Your block guides a 25 mm tow pin that rises through a vehicle's deck. Datum: the pin's axis, and heights from the floor.

The pin runs in two pressed bronze bushes, 32 outside and 20 long. The lower one has a collar that continues 17.5 below the block. A wiper ring, 32 × 5, sits above the upper one, and its lip stands 2.5 proud. With the pin down, its chamfer can start as low as 190, and the lip must stay below that.

A cross member's flat face lies 22 behind the axis. It offers M10 screws at ±27, heights 145 and 168, and 6 mm dowels at ±27, height 156.5. Under the block a crank roller sweeps up to 132.

The cage pulls rearward with 350 N, up to 245 above the floor. Dust falls in from above. 150 a year.

The pull acts well above the block, so the bushes must stand as far apart as the room allows. The underside is at 133, 1 clear of the roller. The top is at 187, which puts the wiper's lip at 189.5, 0.5 under the chamfer. With the lower bush's collar adding to the spread, the upper bush takes 350 N × 111/38 = 1,020 N, or 2 MPa on its bore.

One straight 32 mm bore holds both bushes and the wiper, so they line up without a second setting. The block is 80 wide and 44 deep. That leaves 6 mm of steel in front of the bore, behind it, and between it and the M10 holes. Those are 22 deep. The dowel holes are 14 deep; the dowels take side loads, and the screws keep the block from tipping off the face.

It is milled from S235 flat bar in three set-ups and blackened. A welded tube would need the same boring afterwards. The two front corners have 8 mm chamfers.

The model, in CadQuery:

```python
"""Guide block."""

import cadquery as cq

PIN_Y = 1170
HITCH_FACE = PIN_Y + 22
BLOCK_Z, BLOCK_HALF, BLOCK_BORE, BLOCK_SCREW_X, BLOCK_SCREW_Z = 133, 40, 32, 27, (145, 168)
BLOCK_TOP = 187  # with the pin down, the wiper's lip still lies under its chamfer
DOWEL_Z = sum(BLOCK_SCREW_Z) / 2
LEAD_IN = 0.5

deep = HITCH_FACE - PIN_Y
guide = (
    cq.Workplane("XY", origin=(0, 0, BLOCK_Z))
    .box(2 * BLOCK_HALF, 2 * deep, BLOCK_TOP - BLOCK_Z, centered=(True, True, False))
    .edges("|Z and <Y")
    .chamfer(8)
    .faces(">Z")
    .workplane(origin=(0, 0, BLOCK_TOP))
    .hole(BLOCK_BORE)
    .edges("%CIRCLE")
    .chamfer(LEAD_IN)
)
guide = (
    guide.faces(">Y")
    .workplane(origin=(0, deep, DOWEL_Z))
    .rarray(2 * BLOCK_SCREW_X, BLOCK_SCREW_Z[1] - BLOCK_SCREW_Z[0], 2, 2)
    .hole(10, 22)
    .faces(">Y")
    .workplane(origin=(0, deep, DOWEL_Z))
    .pushPoints([(-BLOCK_SCREW_X, 0), (BLOCK_SCREW_X, 0)])
    .cskHole(6, 6 + 2 * LEAD_IN, 90, 14)
)

result = guide
```
